Operators open a wire feeder on a robot's arm to thread wire and change rolls, so its case needs a door that opens upward without tools; the case is 280 mm long and 203 high, and the door hangs from a seam along its top. Measured from the middle of that seam, two hinges sit at ±76 mm, each with two M3 screws 24 mm apart and 12 mm in front of the seam; the case's front plane is 60 mm out, and a catch, 30 mm wide, stands at -4 mm along and 185 mm down, 1.2 mm behind that plane. A bought snap-in slide latch, 24 by 44 mm over its rim with a body of 20 by 40, goes 159 mm down at the same -4 mm. Both end walls are cut away in front of the seam over their upper 89 mm, and the door must close these gaps too, against spatter and dust. Make 1,500 a year.

The door has to cover front, top and two corners, so I fold it from one sheet instead of adding side pieces. From the seam it runs level for 40 mm, slopes down to the front plane and drops to the case's floor. Flaps at both ends fill the gaps in the end walls, ending 2 mm above the cut walls. Slope and top are 277 mm wide. At 274 mm, like the lower front, they would stop 1.8 mm short of each flap and leave slits that spatter and dust can fall through. The 0.3 mm seams that remain are welded shut before painting, and so are the small reliefs at the two corners where front, slope and flap meet. The flaps also stiffen the upper part, so 1.2 mm sheet is enough for a door that carries nothing but its latch.

DC01 folds cleanly at an inside radius of one thickness. Laser and press brake cost no tooling.

The latch's window is 20.3 by 40.3 mm, and the latch's rim covers the cut edge by 1.85 mm all round. At 20 by 40 mm the window would be no larger than the latch's body, and paint on the edges would keep it out. Threads in 1.2 mm sheet would strip, so the four hinge holes are 4.2 mm, for pressed-in M3 nuts. The lower front has no flange, and comes to rest against the catch. The edges are rounded by hand before folding, as people grip them.

The model, in build123d:

```python
"""Feeder door.

x runs along the seam, y toward the case's front, z up; the middle of the seam is at (18, 36, 421).
The names back and front stand for the case's two ends in x.
"""

import math
from build123d import *

CLINCH = {3: 4.2, 4: 5.4}  # holes for clinch nuts
CENTRE = ((0, 0),)


def both(v, about=0):
    return about - v, about + v


SHELF_Z = 208
FEEDER_X = (-122, 158)
FEEDER_NEAR = 96
FEEDER_SEAM = 36
FEEDER_PLATE_T = 10
FEEDER_TOP = 421
SKIN_T = 1.2
FEEDER_FLOOR = SHELF_Z + FEEDER_PLATE_T
DOOR_EAVE = 394
DOOR_RIDGE = 76
DOOR_FLAP = 334
HINGES_X = both(76, 18)
PULL_AT, PULL_W, PULL_H = (14, 262), 24, 44
ADD = Mode.ADD
CUT = Mode.SUBTRACT
WAY = {"x": Vector(1, 0, 0), "y": Vector(0, 1, 0), "z": Vector(0, 0, 1)}


def across(axis, at):
    return {"x": Plane.YZ.offset(at), "y": Plane.XZ.offset(-at), "z": Plane.XY.offset(at)}[axis]


def outline(*corners):
    """A sketch through corners (u, v), or (u, v, radius) where they are rounded."""
    with BuildSketch(mode=Mode.PRIVATE) as sketch:
        points = [c[:2] for c in corners]
        area = sum(a[0] * b[1] - a[1] * b[0] for a, b in zip(points, points[1:] + points[:1]))
        Polygon(*(points if area > 0 else points[::-1]), align=None)
        for u, v, radius in (c for c in corners if len(c) == 3 and c[2]):
            fillet(sketch.vertices().sort_by_distance((u, v, 0))[0], radius)
    return sketch.sketch


def oblong(us, vs, radius=0):
    return outline((us[0], vs[0], radius), (us[1], vs[0], radius), (us[1], vs[1], radius), (us[0], vs[1], radius))


def pad(axis, sketch, start, end, mode=ADD, draft=0, edge=0):
    """Extrudes a sketch along an axis, narrowing by the draft, with the far edge rounded."""
    way = WAY[axis] * math.copysign(1, end - start)
    solid = extrude(across(axis, start) * sketch, abs(end - start), dir=way, taper=draft, mode=Mode.PRIVATE)
    if edge:
        solid = solid.fillet(edge, solid.faces().sort_by(Axis((0, 0, 0), way))[-1].edges())
    add(solid, mode=mode)


def turned(axis, profile, at=CENTRE, mode=ADD):
    """Revolves a profile of (diameter, place on the axis[, radius]) about an axis through each point."""
    sign = -1 if axis == "y" else 1
    solid = revolve(Plane.XZ * outline(*[(p[0] / 2, sign * p[1], *p[2:]) for p in profile]), Axis.Z, mode=Mode.PRIVATE)
    add([across(axis, 0) * Pos(*point) * solid for point in at], mode=mode)


def hole(axis, d, mouth, floor, at=CENTRE, lead=0):
    rim = [(d + 2 * lead, mouth), (d, mouth + math.copysign(lead, floor - mouth))] if lead else [(d, mouth)]
    turned(axis, [(0, mouth), *rim, (d, floor), (0, floor)], at, CUT)


def strip(axis, path, thick, start, end, bend_r=1):
    """Sheet that is bent along a path, lying to its left; the inside radius is given in thicknesses."""
    points, inner = [Vector(*p) for p in path], bend_r * thick
    ways = [(b - a).normalized() for a, b in zip(points, points[1:])]
    right, left = [], []
    for point, come, go in zip(points, ways[:1] + ways, ways + ways[-1:]):
        mitre = Vector(-come.Y - go.Y, come.X + go.X) * (thick / (1 + come.dot(go)))
        bend = come.cross(go).Z
        radii = (0, 0) if abs(bend) < 1e-6 else (inner + thick, inner) if bend > 0 else (inner, inner + thick)
        right.append((point.X, point.Y, radii[0]))
        left.append((point.X + mitre.X, point.Y + mitre.Y, radii[1]))
    pad(axis, outline(*right, *left[::-1]), start, end)


def hinge_screws(side):
    return [(x + u, FEEDER_SEAM + side * 12) for x in HINGES_X for u in both(12)]


with BuildPart() as door:
    (back, front), bend = FEEDER_X, 2.5 * SKIN_T
    relief = DOOR_EAVE - bend + SKIN_T  # top of the notches that free the flaps' bends
    strip("x", [(FEEDER_NEAR, FEEDER_FLOOR), (FEEDER_NEAR, relief)], SKIN_T, back + bend, front - bend)
    strip("x", [(FEEDER_NEAR, relief), (FEEDER_NEAR, DOOR_EAVE), (DOOR_RIDGE, FEEDER_TOP), (FEEDER_SEAM + 0.5, FEEDER_TOP)],
          SKIN_T, back + SKIN_T + 0.3, front - SKIN_T - 0.3)  # seams to the flaps, and the notches, are welded shut
    strip("z", [(front, DOOR_RIDGE), (front, FEEDER_NEAR), (back, FEEDER_NEAR), (back, DOOR_RIDGE)], SKIN_T, DOOR_FLAP, DOOR_EAVE - bend)
    flap = outline((FEEDER_SEAM + 0.5, DOOR_FLAP), (FEEDER_NEAR - bend, DOOR_FLAP), (FEEDER_NEAR - bend, DOOR_EAVE + 4), (DOOR_RIDGE, FEEDER_TOP - 1), (FEEDER_SEAM + 0.5, FEEDER_TOP - 1))
    pad("x", flap, front, front - SKIN_T)
    pad("x", flap, back, back + SKIN_T)
    pad("y", oblong(both(PULL_W / 2 - 1.85, PULL_AT[0]), both(PULL_H / 2 - 1.85, PULL_AT[1]), 1), FEEDER_NEAR, FEEDER_NEAR - 2, CUT)  # 0.3 over the latch's body, for paint
    hole("z", CLINCH[3], FEEDER_TOP, FEEDER_TOP - 2, hinge_screws(1))

result = door.part
```
